Please design the bearing in the root of a folding propeller blade. The blade swings by hand up to 100° each way on a fixed steel shoulder screw, whose shank is 5.98 mm in diameter. In flight it hardly moves.

Datum is the middle of the bush on the screw's axis. Thrust washers above and below leave 8.2 mm between them. The blade is injection moulded in glass-filled nylon, 6 mm thick at the root, with a boss round the pivot that is 8 mm high and 19 mm across at its faces.

At 3,840 rpm the blade pulls outward with 1.5 kN and lifts with about 69 N. The bush may neither turn nor creep out of the nylon. Rain and dust, −20 to 50 °C. Two per propeller, six propellers per aircraft, so 18,000 a year.

Nylon running straight on the screw would wear, and its bore would change with moisture. A brass bush keeps the fit. C360 turns cleanly from 12 mm bar, the bush's own diameter, and needs no lubrication for occasional folding.

The length is 8 mm, which leaves 0.2 mm between the washers. The bore is 6.03 mm, a clearance of 0.05 mm on the shank. The pull of 1.5 kN over 6 × 8 mm presses the bore with 31 MPa.

The 12 mm outside spreads the same pull over about 93 mm² of nylon, or 16 MPa, and leaves 3.5 mm of boss round it at the faces.

Both pressures are means, for the lift also tilts the bush. The root's bending stiffness EI is about 2.4 N m², so under the pull F the blade bends mostly within √(EI/F) = 40 mm of the boss. With some 10 mm from there to the pivot, the lift's moment is 69 N × 50 mm, or about 3.5 N m. It shifts the pull 2.3 mm toward one end of the bore, where the pressure rises to some 100 MPa; in the nylon it rises to 16 + 27 = 43 MPa. Half-hard C360 yields at about 300 MPa, and moist nylon of this kind bears about 80 MPa at 50 °C, so both hold.

The blade is moulded over the bush. A groove 2 mm wide and 0.75 mm deep round the middle fills with nylon. Its side, less the knurl's flutes, offers 22 mm², so the 69 N of lift puts about 3 MPa on it. A straight knurl on both 3 mm lands keeps the bush from turning. A smooth outside would be held only by the nylon's shrinkage, which heat and moisture relax, and could turn. The knurl has 47 flutes of 90°, 0.3 mm deep, at 0.8 mm pitch. It is cut, not rolled, so its crests stay at the bar's 12 mm. If grit jams the bore and a hand forces the blade with 10 N m, the flutes' 47 × 0.3 × 6 mm = 85 mm², at a radius of 5.85 mm, press the nylon with 20 MPa, which it bears. The part is the same from both ends, so it cannot be loaded into the mould upside down.

CAD program (CadQuery, mm):

```python
"""Blade bush. Runs on the blade's bolt. Its groove and its knurl key it in the nylon."""

import cadquery as cq

EYE_H = 8
EYE_D = 12
EYE_BORE = 6.03
EYE_GROOVE_D = 10.5
EYE_GROOVE_W = 2
KNURL_FLUTES = 47  # 0.8 mm pitch
KNURL_DEPTH = 0.3

side = [(EYE_GROOVE_D / 2, EYE_GROOVE_W / 2), (EYE_D / 2, EYE_GROOVE_W / 2), (EYE_D / 2, EYE_H / 2), (EYE_BORE / 2, EYE_H / 2)]
bush = (
    cq.Workplane("XZ")
    .polyline(side + [(r, -z) for r, z in reversed(side)])
    .close()
    .revolve(360, (0, 0, 0), (0, 1, 0))
)

# The knurl's 90 degree flutes are cut into both lands and pass clear over the groove's floor.
flute = (
    cq.Workplane("XY", origin=(0, 0, -EYE_H / 2))
    .polyline([(-KNURL_DEPTH, 0), (0.05, -KNURL_DEPTH - 0.05), (0.05, KNURL_DEPTH + 0.05)])
    .close()
    .extrude(EYE_H)
    .val()
)
flutes = (
    cq.Workplane("XY")
    .polarArray(EYE_D / 2, 0, 360, KNURL_FLUTES)
    .eachpoint(lambda loc: flute.moved(loc))
)

result = bush.cut(flutes)
```
